A toy quadcopter's video board lies on top of its body and needs a cover that the factory pushes on and a repairer can prise off. Taking the middle of the flat deck as datum, the deck is 32.4 mm across; two ledges 4.2 mm wide face inward at x = ±11.1 with their lower edges 3.7 mm below the deck, and the openings beside them are free in to x = ±9.5. The cover must hold down a loose round plate, 28 mm across and 0.3 thick, clear parts that stand 3.3 mm high over the middle 18 mm, and let out the warmth of 0.8 W away from the camera, which looks toward −y. Propeller blades sweep in to 13 mm from the middle, about 8 mm above the deck. It is the most visible piece, falls 1.5 m with the 50 g craft, and is needed 200,000 times a year.

Looks and snapping both point to ABS, moulded in a cavity with a fine matt texture. The dome is 31.4 mm across at its foot and rises 5.9 mm, with a 1 mm crown. Its flank slopes down before it comes under the blades.

Inside, the flank is a 45° cone that is 14.0 mm in radius 0.3 mm above the deck. It therefore bears on the loose plate's rim, and no screws or clips are needed for the plate.

Two hooks 4 mm wide reach through the openings. Each has to bend 0.35 mm past its ledge. Over 6.8 mm of length and at most 1.7 mm of thickness that strains the root by 1.5 × 1.7 × 0.35 / 6.8² = 1.9 %, which ABS takes for a moment. The barbs slope on both sides, so they take up tolerance and let go when the dome is prised. Each hook's notch needs a slide in the mould. The hooks' roots, up to 1.7 mm thick, are heavy for a 1 mm wall, so the outside sinks a little over them as it cools. A polished face would show that; the matt texture makes it hard to see, and the first mouldings must be looked at there.

Four slots 1.2 mm wide in the rear flank let the warm air out.

The model, in build123d:

```python
"""Dome. The origin lies 25 mm below the middle of the deck, which is at z = DECK_Z; z points up."""

import functools
from build123d import *

WALL = 1.0
DECK_Z = 25
VENT_W = 1.2
VENT_PITCH = 2.3
VENT_COUNT = 4
DOME_VENT = (11.3, 13.9)
DOME_R, CROWN_R, CROWN_EDGE_Z, CROWN_Z, CROWN_BLEND = 15.7, 10.9, 29.8, 30.9, 1
HOOK_X, HOOK_T, HOOK_W, HOOK_BARB, HOOK_Z = 9.9, 1.15, 4, 0.4, 21.3


def vents(span, z0, z1):
    """A row of slots that lie along +X."""
    with BuildPart() as part:
        with BuildSketch(Plane.XY.offset(z0)):
            with Locations((sum(span) / 2, 0)):
                with GridLocations(0, VENT_PITCH, 1, VENT_COUNT):
                    SlotOverall(span[1] - span[0], VENT_W)
        extrude(amount=z1 - z0)
    return part.part


def dome_body(inset=0.0):
    with BuildPart() as part:
        with BuildSketch(Plane.XZ):
            with BuildLine():
                edge, foot = (CROWN_R - 0.5 * inset, CROWN_EDGE_Z - 0.9 * inset), (DOME_R - 1.4 * inset, DECK_Z)
                TangentArc((0, CROWN_Z - inset), edge, tangent=(1, 0))
                if inset:
                    Polyline(edge, foot, (0, DECK_Z), (0, CROWN_Z - inset))
                else:
                    Polyline(edge, (DOME_R, DECK_Z + 0.4), foot, (0, DECK_Z), (0, CROWN_Z))
            make_face()
        revolve(axis=Axis.Z)
    return part.part


@functools.cache
def make_dome():
    with BuildPart() as dome:
        add(dome_body())
        fillet(dome.edges().filter_by(GeomType.CIRCLE).filter_by_position(Axis.Z, CROWN_EDGE_Z - 0.01, CROWN_EDGE_Z + 0.01), CROWN_BLEND)
        add(dome_body(WALL), mode=Mode.SUBTRACT)
        add(vents(DOME_VENT, DECK_Z, CROWN_Z), rotation=(0, 0, 90), mode=Mode.SUBTRACT)
        with BuildSketch(Plane.XZ):  # two snap hooks, whose ramps take up the tolerance and let go when the dome is prised
            stem, barb, tip = HOOK_X + HOOK_T, HOOK_X + HOOK_T + HOOK_BARB, HOOK_Z - 1.6
            Polygon((HOOK_X + 0.05, tip), (stem - 0.25, tip), (barb, HOOK_Z - 0.55), (barb, HOOK_Z + 0.05 - HOOK_BARB), (stem, HOOK_Z + 0.05), (stem, DECK_Z), (barb, DECK_Z),
                    (barb + 0.06, CROWN_EDGE_Z - 1.1), (HOOK_X - 0.1, CROWN_EDGE_Z - 0.4), align=None)
            mirror(about=Plane.YZ)
        extrude(amount=HOOK_W / 2, both=True)
    return dome.part


result = make_dome()
```
